- Holds the moving end of a plastic cable chain that feeds two hoses and a cable along a telescopic boom. It travels 500 mm with the boom.
- Datum: the rear of the two screw points in the chain's end bracket, at the level of the bracket's top face.
- End bracket: steel, 42 mm wide and 6 mm thick, from 13 mm behind the datum to 32 mm ahead, with M5 threads at the datum and 20 mm ahead of it. The chain hangs below.
- Carrier: an upright 10 mm steel plate on the boom, its face 25 mm beside the datum. It is free to 10 mm above the datum, and for 280 mm rearward.
- Hoses leave the bracket toward the rear, underneath.
- Nothing may stand out more than 48 mm from the carrier's face, as the pane frame swings past.
- Load: about 100 N of chain and hose pull, with site knocks.
- 120 a year.

The chain end needs a ledge beside the boom, with its screws reached from above. A flat piece of 4 mm S235, laser-cut and welded by its long edge to the carrier, gives that without a bend.

It stands out 46 mm. That reaches exactly to the outer edge of the 42 mm chain and stays inside the 48 mm limit for the swinging frame.

It is 200 mm long. The front 45 mm lies on the end bracket, with two 5.5 mm holes for M5 screws. The remaining 155 mm runs rearward as a roof over the hoses and lengthens the weld.

Strength is no issue: 100 N at the outer edge, with only the 45 mm over the bracket counted (45 × 4² / 6 = 120 mm³), bends the root with 100 × 46 / 120 = 38 MPa, a sixth of the steel's yield. At 4 mm thick, an M5 × 10 screw still has 6 mm left for the bracket, which is its full thread. The rear outer corner, next to the moving hoses, is rounded to 12 mm.

CAD program (build123d, mm):

```python
"""Chain shelf. x runs forward and z down; the brief's datum is at (728, -75, 4), the carrier's face at y = -50."""

import math
from build123d import *

LUG = 10
BOOM_W = 80
CHAIN_S = -75
CHAIN_W = 42
SHELF_SCREWS = (728, 748)
FORK_W = BOOM_W + 2 * LUG


def outline(*corners):
    """A sketch through corners (x, y), each rounded if it has a radius as third size."""
    edges, ends = [], []
    for before, corner, after in zip((corners[-1], *corners), corners, (*corners[1:], corners[0])):
        at = Vector(*corner[:2])
        if len(corner) < 3:
            ends.append((at, at))
            continue
        back, on = (Vector(*before[:2]) - at).normalized(), (Vector(*after[:2]) - at).normalized()
        half = math.acos(back.dot(on)) / 2
        ends.append((at + back * corner[2] / math.tan(half), at + on * corner[2] / math.tan(half)))
        edges.append(Edge.make_three_point_arc(ends[-1][0], at + (back + on).normalized() * corner[2] * (1 / math.sin(half) - 1), ends[-1][1]))
    edges += [Edge.make_line(a[1], b[0]) for a, b in zip(ends, ends[1:] + ends[:1]) if (a[1] - b[0]).length > 1e-6]
    face = Face(Wire(edges))
    return Sketch([face if face.normal_at().Z > 0 else -face])


def prism(sketch, start, end, plane=Plane.XY, mode=Mode.ADD):
    extrude(plane.offset(start) * sketch, end - start, dir=plane.z_dir, mode=mode)


def pierce(d, *spots, plane=Plane.XY, span=(-1, 60)):
    add([Solid.make_cylinder(d / 2, span[1] - span[0], Plane(origin=plane.from_local_coords((*spot, span[0])), z_dir=plane.z_dir)) for spot in spots], mode=Mode.SUBTRACT)


edge = CHAIN_S - CHAIN_W / 2
with BuildPart() as shelf:
    prism(outline((560, -FORK_W / 2), (560, edge, 12), (SHELF_SCREWS[1] + 12, edge, 5), (SHELF_SCREWS[1] + 12, -FORK_W / 2)), 0, 4)
    pierce(5.5, *((u, CHAIN_S) for u in SHELF_SCREWS))

result = shelf.part
```
